Twelve sprung cylinders in a pipette's head need a common seat. Datum: the plane under their shoulders, at the row's middle; millimetres.

- Cylinders: 9 pitch, Ø7.44 below the seat, shoulders Ø8.34, widening to Ø8.72 at z = 17.5. They lift 2.5.
- Spring shelf: underside at z = 25.5, holes Ø2.4 at ±(18, 5.6) and ±(36, −5.6). Springs push it up with 70 N. The shells mustn't carry this.
- Guide tubes: Ø3, upright at ±(36, 6.6), feet at z = −4.5.
- Ejector rods: Ø2.5, sliding at ±(27, −5.4). Springs round tubes and rods stand on z = 0.
- Ejector: must stop at z = −7.5 under 20 N; its side walls lie at y = ±7.5 to 8.7.
- Head shells: room 111.8 × 21.6, with ledges at z = −2 from y = ±9.8 outward; screw holes at x = ±45, z = −5.2 in both faces, with seats at y = ±9.1.
- Steam at 121 °C; 5,000 a year.

The springs press all the time, so the plate and the shelf have to close that force between them. Four posts rise 25.5 mm from the plate to the shelf. Each carries 70 / 4 = 17.5 N. At the top, 4.3 mm outside and 1.9 mm inside, that is 17.5 / 11.7 = 1.5 N/mm², low enough to last through hot steam. The posts stand between channels and clear the cylinders by 0.6 mm.

The plate is 2 mm thick and rests on the shells' ledges. Its twelve 7.66 mm holes leave 0.11 mm round each cylinder and a 0.34 mm ring under each shoulder.

Lugs at x = ±45 mm reach down 5.5 mm from the underside. They take the shell screws and, with four thin ribs near the middle, stop the ejector. Bosses below the plate give each guide tube 4.5 mm of seat, at 2.98 mm for a press fit.

PPS-GF40 is stiff and bears steam. The plate is injection moulded, and the tube seats are finished afterwards, because a moulded hole wouldn't hold that fit.

CAD program (CadQuery, mm):

```python
"""Floor plate. With the shelf screwed on its posts it is a closed frame round the cone springs.

The datum, the plane under the cylinders' shoulders, is at z = 68.5 here.
"""

import cadquery as cq

CHANNELS, PITCH = 12, 9  # one row of a 96-well plate
PILOT = 1.8
LABEL_Z = 63.3
EJECTOR_Z1 = 61
FLOOR_Z0, FLOOR_Z1, PLATE_L, PLATE_W = 66.5, 68.5, 111, 21.4
SHELF_Z0 = 94
ROD_D = 2.5
GUIDE_Z = 64
GUIDE_SEAT = 2.98
GUIDE_DRILL = 2.8
RODS = [(s * 3 * PITCH, -s * 5.4) for s in (1, -1)]
GUIDES = [(s * 4 * PITCH, s * 6.6) for s in (1, -1)]
POSTS = [(s * k * PITCH, s * y) for s in (1, -1) for k, y in ((2, 5.6), (4, -5.6))]
FLOOR_SCREW_X = 5 * PITCH
LUG_Y0 = 3.4
LUG_Y1 = 9.1


def peg(start, end, d0, d1):
    """A round boss or hole from start to end, tapering from d0 to d1."""
    start = cq.Vector(*start)
    way = cq.Vector(*end) - start
    return cq.Solid.makeCone(d0 / 2, d1 / 2, way.Length, start, way)


plate = (
    cq.Workplane("XY", origin=(0, 0, FLOOR_Z0))
    .box(PLATE_L, PLATE_W, FLOOR_Z1 - FLOOR_Z0, centered=(True, True, False))
    .edges("|Z")
    .fillet(1.5)
    .faces("<Z")
    .edges()
    .chamfer(0.3)
)

for x, width in ((FLOOR_SCREW_X, 4.4), (PITCH, 1.4)):  # screw lugs and ribs, which stop the ejector
    lugs = (
        cq.Workplane("XY", origin=(0, 0, FLOOR_Z0))
        .rarray(2 * x, LUG_Y0 + LUG_Y1, 2, 2)
        .rect(width, LUG_Y1 - LUG_Y0)
        .extrude(EJECTOR_Z1 - FLOOR_Z0, taper=0.6)
    )
    plate = plate.union(lugs)

for x, y in POSTS:
    plate = (
        plate.union(cq.Workplane(obj=peg((x, y, FLOOR_Z1), (x, y, SHELF_Z0), 4.8, 4.3)))
        .cut(cq.Workplane(obj=peg((x, y, FLOOR_Z0), (x, y, SHELF_Z0 - 9.5), 2.5, 2.1)))
        .cut(cq.Workplane(obj=peg((x, y, SHELF_Z0), (x, y, SHELF_Z0 - 7.5), PILOT + 0.1, PILOT - 0.05)))
    )

guide_seat = (
    cq.Workplane("XZ")
    .polyline(
        [
            (0, -0.94),
            (GUIDE_DRILL / 2, -0.1),
            (GUIDE_DRILL / 2, 0),
            (GUIDE_SEAT / 2, 0),
            (GUIDE_SEAT / 2, 6),
            (0, 6),
        ]
    )
    .close()
    .revolve(360, (0, 0, 0), (0, 1, 0))
)
for x, y in GUIDES:
    plate = plate.union(
        cq.Workplane(obj=peg((x, y, FLOOR_Z0), (x, y, GUIDE_Z - 2.5), 5.6, 5.4))
    ).cut(guide_seat.translate((x, y, GUIDE_Z)))

floor_screws = (
    cq.Workplane("XZ", origin=(0, 10, LABEL_Z))
    .pushPoints([(-FLOOR_SCREW_X, 0), (FLOOR_SCREW_X, 0)])
    .circle(PILOT / 2)
    .extrude(20)
)
floor_holes = (
    cq.Workplane("XY", origin=(0, 0, FLOOR_Z0))
    .rarray(PITCH, PITCH, CHANNELS, 1)
    .circle(3.83)
    .extrude(FLOOR_Z1 - FLOOR_Z0)
)
rod_holes = (
    cq.Workplane("XY", origin=(0, 0, FLOOR_Z0))
    .pushPoints(RODS)
    .circle(ROD_D / 2 + 0.12)
    .extrude(FLOOR_Z1 - FLOOR_Z0)
)

result = plate.cut(floor_screws).cut(floor_holes).cut(rod_holes)
```
